Beginners land hard, so each foot of this 1.06 kg drone must be cheap to replace. A foot has two of these pieces, one on each side of a rib. Positions are (distance from the craft's axis, height above the floor) in mm.

- Rib: 2 mm thick, with M3 holes at (90, 70) and (139, 69).
- Toe: an M3 screw at (116, 5) holds a soft pad, 10 mm across and 2 mm thick, between the pair. Only the pad may touch the floor.
- Above: an arm's underside at 77. Motor screw heads hang 1.65 mm below it, over the pieces' line, up to 9.6 mm either side of 116.5.
- Guard spokes reach down to 73 from 142.5 outward.
- A lamp ring fills distances up to 85, heights 52 to 64.
- Load: 50 N upward on the foot, shared by the pair.
- 12,000 a year.

Polycarbonate bends before it breaks, and a router cuts the whole outline from 2 mm sheet with no mould or die to pay for. A laser would char and yellow the edges. The tightest inner corner, at the step in the top edge, has a radius of 1 mm, so a cutter of up to 2 mm does it all.

The shape is a claw between two arcs. It spreads from the toe to the two rib screws, 49 mm apart, with the toe near the middle so that both share the load. Ten millimetres above the toe screw the plate is about 16 mm wide and centred 8 mm outboard of it. Bending there is 50 × 8 / (4 × 16²/6) = 2.3 MPa for the pair, far below what the sheet bears. That leaves room for a window higher up, which saves weight.

The toe has a radius of 3.8 mm, so the pad stands out by 1.2 mm. The top edge stops 0.3 mm under the arm and steps down at 141 to pass under the guard spokes. A notch, 26 mm wide and 6 mm deep, clears the motor screws.

CAD program (CadQuery, mm):

```python
"""Leg plate. A claw with a window: x runs out along the arm, y is the height above the floor."""

import math
import cadquery as cq

SHEET = 2
CUT_PLAY = 0.3
M3_CLEAR = 3.2
TOE_Z = 5
RIB_Z, RIB_H = 65, 12
ARM_Z = RIB_Z + RIB_H
MOTOR_R = 116.5
TOE_R = 116
TOE_D = 7.6
LEG_SCREWS = [(90, 70), (139, 69)]
LEG_IN, LEG_OUT, LEG_STEP, LEG_TOP = 85, 151, 141, ARM_Z - CUT_PLAY
LEG_NOTCH = (26, 6)
LEG_BACK, LEG_BELLY = (143, 32), (115.5, 40)  # a point on each of the claw's two arcs
LEG_WINDOW = [(112, 63), (142, 63), (139, 43), (130, 24), (124.5, 45)]


def polar(radius, angle):
    return radius * math.cos(math.radians(angle)), radius * math.sin(math.radians(angle))


step_z = ARM_Z - 2 * SHEET - CUT_PLAY
toe = cq.Vector(TOE_R, TOE_Z)
toe_out, toe_low, toe_in = (toe + cq.Vector(*polar(TOE_D / 2, angle)) for angle in (-50, -130, 150))
top = [(LEG_IN, RIB_Z + 1), (LEG_IN, LEG_TOP), (LEG_STEP, LEG_TOP), (LEG_STEP, step_z), (LEG_OUT, step_z)]

notch = (
    cq.Workplane("XY")
    .center(MOTOR_R, LEG_TOP)
    .rect(LEG_NOTCH[0], 2 * LEG_NOTCH[1])
    .extrude(SHEET)
    .edges("|Z")
    .fillet(2)
)
opening = (
    cq.Workplane("XY")
    .moveTo(*LEG_WINDOW[0])
    .lineTo(*LEG_WINDOW[1])
    .threePointArc(LEG_WINDOW[2], LEG_WINDOW[3])
    .threePointArc(LEG_WINDOW[4], LEG_WINDOW[0])
    .close()
    .extrude(SHEET)
    .edges("|Z")
    .fillet(2.5)
)

result = (
    cq.Workplane("XY")
    .polyline(top)
    .threePointArc(LEG_BACK, toe_out)
    .threePointArc(toe_low, toe_in)
    .threePointArc(LEG_BELLY, top[0])
    .close()
    .extrude(SHEET)
    .edges("|Z")
    .filter(lambda edge: edge.Center().y > RIB_Z)
    .fillet(1)
    .cut(notch)
    .pushPoints([*LEG_SCREWS, (TOE_R, TOE_Z)])
    .circle(M3_CLEAR / 2)
    .cutThruAll()
    .cut(opening)
)
```
